Needed: the dry housing for four motors of a pool robot, at 5 m depth. Origin: robot's middle, on the floor.
- Two gearmotors, 52 x 118 mm, lie along x at y 0, z 151. Two pump motors, 57 x 100 mm, hang at y -112 and 77.
- Each motor enters on a round plug, 57.9 mm, with an O-ring on a 54 mm root and a 78 mm flange with four 3.5 mm screws on a 69 mm circle. Flanges seat at x ±129 and at z 198.
- Four filters, 74 mm across, stand at (±92, ±86).
- A flat cover closes it from below at z 84.
- Four hull seats, 8.5 mm round, at (±149, ±30), z 85, must set the shafts' height and line.
- On top: M20 cable socket at (-16, -48), cable clasp at (-25, -154), z 208, and pump ducts screwed on 44 mm before and behind each pump, z 228.
- 3,000 a year.

The filters own the corners, so the plan becomes a cross: an 80 mm wide spine for the pump motors and 74 mm wide wings for the gearmotors. All the filters clear its flange.

At 5 m the pressure is 0.049 MPa. The side walls have the longest span, 101 mm from cover to roof. With a 4 mm wall, a simply supported strip there sees 0.75 x 0.049 x (101/4)² = 23 MPa. Glass-filled PBT bears that easily and takes up little water, so the ports stay round. It is injection moulded, with slides for the two end walls and their ports.

Each port is a thick ring, 58.2 mm in bore, with a chamfer that leads the O-ring in. At the ring the gap is about 2.1 mm, which squeezes a 2.5 mm cord by 17%. Under each mounting tab a 1 mm deep groove with slanted sides settles on the hull's seat and brings the shafts into line. Tall bosses on the roof carry ducts and clasp.

CAD program (build123d, mm):

```python
"""Motor box."""

import math
from build123d import *

WALL, DRAFT = 3, 1
SLIM_DRAFT = 0.6
FINE_DRAFT = 0.52
COVE = WALL / 2
PILOT = {4.2: 3.2, 3.5: 2.7, 2.9: 2.2}  # thread-forming screws
BOSS = {4.2: 8.5, 3.5: 7.5, 2.9: 6}
CLEAR = {2.9: 3.2, 3.5: 3.9, 4: 4.5, 4.2: 4.6, 5: 5.5, 6: 6.4}
SIDES = (-1, 1)
PULLEY_Z = 151
OUTLETS = {"rear": (-112, 327, 12), "front": (77, 308, -19)}  # y, z, tilt
DECK_Z = 228
SEAT, SEAT_PILOT, SEAT_TAB = (149, 30), 1, 4.6
BOX_FOOT, BOX_TOP, BOX_WALL, FLANGE, BOX_BOSS = 84, 189, 4, 9.7, 13
SPINE, SPINE_REAR, SPINE_FRONT, WING, WING_END = 40, -164, 130, 37, 122
END_SCREWS = [(WING_END + 6, s * 24) for s in SIDES]
BOX_SCREWS = [(s * x, y) for s in SIDES for x, y in [(45.5, -150), (45.5, -97), (47.5, -WING - 7.5), (47.5, WING + 7.5), (45.5, 85), (45.5, 124),
                                                     (88, -WING - 5.5), (88, WING + 5.5), *END_SCREWS]] + [(0, SPINE_REAR - 5.5), (0, SPINE_FRONT + 5.5)]
DRIVE_FACE = 121
PUMP_FACE = 190
PORT_D = 58
PORT_RING = 65
GLAND_PCD = 69
GLAND_PLUG = 8
DUCT_EAR = 44
PUMPS = [(0, y) for y, _, _ in OUTLETS.values()]
DUCT_SCREWS = [(0, y + s * DUCT_EAR) for _, y in PUMPS for s in SIDES]
SOCKET_AT = (-16, -48)
CLASP_AT = (-25, -154)
CABLE_Z = 215
CLASP_Z = CABLE_Z - 7
SOCKET_D = 20
SOCKET_CORD, SOCKET_RECESS = 2, 1.5  # the O-ring is squeezed 25 %


def slope(degrees):
    return math.tan(math.radians(degrees))


def polar(r, degrees):
    return r * math.cos(math.radians(degrees)), r * math.sin(math.radians(degrees))


def bends(corners):
    """For each corner: its point, the ways into and out of it, and its radius if it has one."""
    spots = [Vector(c[0], c[1]) for c in corners]
    return [(at, (at - spots[k - 1]).normalized(), (spots[(k + 1) % len(spots)] - at).normalized(), corners[k][2:]) for k, at in enumerate(spots)]


def moved(corners, inset):
    """Corners (u, v) or (u, v, radius) of a closed outline, moved inward by inset."""
    hand = math.copysign(1, sum(at.cross(following).Z for (at, *_), (following, *_) in zip(bends(corners), bends(corners[1:] + corners[:1]))))
    result = []
    for at, before, after, radius in bends(corners):
        at += Vector(0, 0, hand).cross(before + after) * (inset / (1 + before.dot(after)))
        convex = math.copysign(1, before.cross(after).Z * hand)
        result.append((at.X, at.Y, *(max(r - convex * inset, 0.3) for r in radius)))
    return result


def outline(corners, inset=0.0):
    """A closed wire of lines and arcs through the corners, moved inward by inset."""
    turns = []
    for (u, v, *radius), (_, before, after, _) in zip(moved(corners, inset), bends(corners)):
        at, half = Vector(u, v), math.acos(min(before.dot(after), 1)) / 2
        arcs = [[at - before * (r * math.tan(half)), at + (after - before).normalized() * (r / math.cos(half) - r), at + after * (r * math.tan(half))]
                for r in radius]
        turns += arcs or [[at]]
    edges = []
    for turn, following in zip(turns, turns[1:] + turns[:1]):
        edges += [Edge.make_three_point_arc(*turn)] if len(turn) == 3 else []
        edges += [Edge.make_line(turn[-1], following[0])] if (turn[-1] - following[0]).length > 1e-6 else []
    return Wire(edges)


def stack(corners, levels, plane=Plane.XY):
    """A solid through one outline at several (height, inset) levels."""
    return Solid.make_loft([plane * Pos(0, 0, z) * outline(corners, inset) for z, inset in levels], ruled=True)


def prism(corners, start, end, draft=0.0, inset=0.0, plane=Plane.XY):
    """An outline drawn from start to end; a positive draft narrows it toward the end."""
    if draft:
        return stack(corners, [(start, inset), (end, inset + abs(end - start) * slope(draft))], plane)
    return Solid.extrude(Face(plane * Pos(0, 0, start) * outline(corners, inset)), plane.z_dir * (end - start))


def rect(u0, u1, v0, v1, r=0):
    return [(u, v, r) if r else (u, v) for u, v in ((u0, v0), (u1, v0), (u1, v1), (u0, v1))]


def doubled(half):
    """The corners of one half, and their mirror image."""
    return [*half, *((-u, *rest) for u, *rest in reversed(half))]


def block(x0, x1, y0, y1, z0, z1):
    return prism(rect(x0, x1, y0, y1), z0, z1)


def rod(d, start, end, at=(0, 0), draft=0.0, plane=Plane.XY):
    """A round of diameter d at start; a positive draft narrows it toward the end."""
    base = Plane(plane.from_local_coords((*at, start)), plane.x_dir, plane.z_dir * math.copysign(1, end - start))
    length = abs(end - start)
    return Solid.make_cone(d / 2, d / 2 - length * slope(draft), length, base) if draft else Solid.make_cylinder(d / 2, length, base)


def boss(screw, start, end, at=(0, 0), plane=Plane.XY):
    """A boss for a thread-forming screw, from its free end to its root."""
    return rod(BOSS[screw], start, end, at, -SLIM_DRAFT, plane)


def pilot(screw, start, end, at=(0, 0), plane=Plane.XY):
    return rod(PILOT[screw] + 0.1, start, end, at, FINE_DRAFT, plane)


def within(form, shapes):
    """Each of the shapes, cut off where it leaves the form."""
    return list((Compound(shapes) & form).solids())


def inside_corners(part):
    """The edges at which two faces meet in a sharp inside corner."""
    sides = {}
    for face in part.faces():
        for edge in face.edges():
            sides.setdefault(edge, []).append(face.normal_at(edge @ 0.5))
    return ShapeList(edge for edge, normals in sides.items() if normals[0].cross(normals[-1]).dot(edge % 0.5) < -0.7)


def eased(shape, way, radius):
    """The shape with the rim of its face that looks that way rounded."""
    return shape.solid().fillet(radius, shape.faces().sort_by(Axis((0, 0, 0), way))[-1].edges())


def both(*shapes):
    return [copy for shape in shapes for copy in (shape, shape.mirror(Plane.YZ))]


def bolt_circle(pcd, at=(0, 0)):
    return [(at[0] + u, at[1] + v) for u, v in (polar(pcd / 2, 45 + 90 * k) for k in range(4))]


UP = (0, 0, 1)
ACROSS = Plane.YZ  # corners are (y, z), heights are x


def box_plan():
    """The outside of the box's wall at its flange: a spine for the pumps and two wings for the gearmotors."""
    return doubled([(SPINE, SPINE_REAR, 9), (SPINE, -WING, 12), (WING_END, -WING, 7), (WING_END, WING, 7), (SPINE, WING, 12), (SPINE, SPINE_FRONT, 9)])


def box_room():
    plan = [(x, y, max(r, 9)) for x, y, r in box_plan()]
    return eased(prism(plan, BOX_FOOT, BOX_TOP - BOX_WALL, DRAFT, BOX_WALL), UP, BOX_WALL / 2)


def port_ring(face, at, plane):
    """The ring that a gland plugs, with its four bosses."""
    mouth = face + GLAND_PLUG
    return [rod(PORT_RING, mouth, face - 3.5, at, -SLIM_DRAFT, plane), *(boss(3.5, mouth, face - 3.5, hole, plane) for hole in bolt_circle(GLAND_PCD, at))]


def port_holes(face, at, plane):
    mouth = face + GLAND_PLUG
    return [rod(PORT_D + 0.22, mouth, face - 6, at, FINE_DRAFT, plane), rod(PORT_D + 1.2, mouth, mouth - 1.6, at, 20, plane),
            *(pilot(3.5, mouth, mouth - 10, hole, plane) for hole in bolt_circle(GLAND_PCD, at))]


def duct_boss_cores(more=0.0):
    return [rod(4 + more, BOX_TOP - BOX_WALL - 2, DECK_Z - 15 + more, at, SLIM_DRAFT) for at in DUCT_SCREWS]


def lug_cores(more=0.0):
    return both(*(prism(rect(WING_END + 0.7, WING_END + 2.7, y - 1.8, y + 1.8, 0.8), BOX_FOOT, BOX_FOOT + BOX_BOSS - 2.5 + more, DRAFT, -more)
                  for _, y in END_SCREWS))


flange_top, (seat_x, seat_y) = BOX_FOOT + BOX_WALL, SEAT
# the end walls come off slides, so their tabs and screw lugs are drafted along x
lugs = [*(prism(rect(s * seat_y - 7, s * seat_y + 7, 70, BOX_FOOT + SEAT_TAB + 0.3), WING_END - 2, seat_x + 6, FINE_DRAFT, plane=ACROSS) for s in SIDES),
        *(prism(rect(y - 4, y + 4, 70, BOX_FOOT + BOX_BOSS, 2), WING_END - 2, WING_END + FLANGE, DRAFT, plane=ACROSS) for _, y in END_SCREWS)]
with BuildPart() as box:
    add([prism(box_plan(), BOX_FOOT, BOX_TOP, DRAFT),
         stack(box_plan(), [(BOX_FOOT, -FLANGE), (flange_top - 0.3, -FLANGE + 0.06), (flange_top, 1)])])
    fillet(inside_corners(box), COVE)
    add(both(*within(block(0, 200, -60, 60, BOX_FOOT, BOX_TOP), lugs)))
    add([boss(3.5, BOX_FOOT + BOX_BOSS, BOX_FOOT + 1, (x, y)) for x, y in BOX_SCREWS if abs(x) < WING_END])
    add([*both(*port_ring(DRIVE_FACE, (0, PULLEY_Z), ACROSS)), *(part for at in PUMPS for part in port_ring(PUMP_FACE, at, Plane.XY))])
    add([*(boss(3.5, DECK_Z, BOX_TOP, at) for at in DUCT_SCREWS), boss(3.5, CLASP_Z, BOX_TOP, CLASP_AT)])
    fillet(inside_corners(box).filter_by_position(Axis.Z, BOX_TOP - 0.1, PUMP_FACE + GLAND_PLUG), COVE)
    add(box_room(), mode=Mode.SUBTRACT)
    add([*both(*port_holes(DRIVE_FACE, (0, PULLEY_Z), ACROSS)), *(hole for at in PUMPS for hole in port_holes(PUMP_FACE, at, Plane.XY))],
        mode=Mode.SUBTRACT)
    add([*(pilot(3.5, BOX_FOOT, BOX_FOOT + BOX_BOSS - 2, at) for at in BOX_SCREWS),
         *(pilot(3.5, DECK_Z, DECK_Z - 12, at) for at in DUCT_SCREWS), *duct_boss_cores(), *lug_cores(), pilot(3.5, CLASP_Z, BOX_TOP, CLASP_AT),
         rod(SOCKET_D + 0.3, BOX_TOP, BOX_TOP - 5, SOCKET_AT, DRAFT),
         rod(SOCKET_D + 2.6 * SOCKET_CORD, BOX_TOP, BOX_TOP - SOCKET_RECESS, SOCKET_AT, DRAFT)], mode=Mode.SUBTRACT)
    # a groove under each tab finds its seat, and sets the shafts' height and line
    groove = lambda y: rect(seat_x - 6, seat_x + 8, y - BOSS[4.2] / 2 - 0.1, y + BOSS[4.2] / 2 + 0.1)
    add(both(*(prism(groove(s * seat_y), BOX_FOOT + SEAT_PILOT, BOX_FOOT, -20) for s in SIDES),
             *(rod(CLEAR[4.2], BOX_FOOT, flange_top + 2, (seat_x, s * seat_y), SLIM_DRAFT) for s in SIDES)), mode=Mode.SUBTRACT)

result = box.part
```
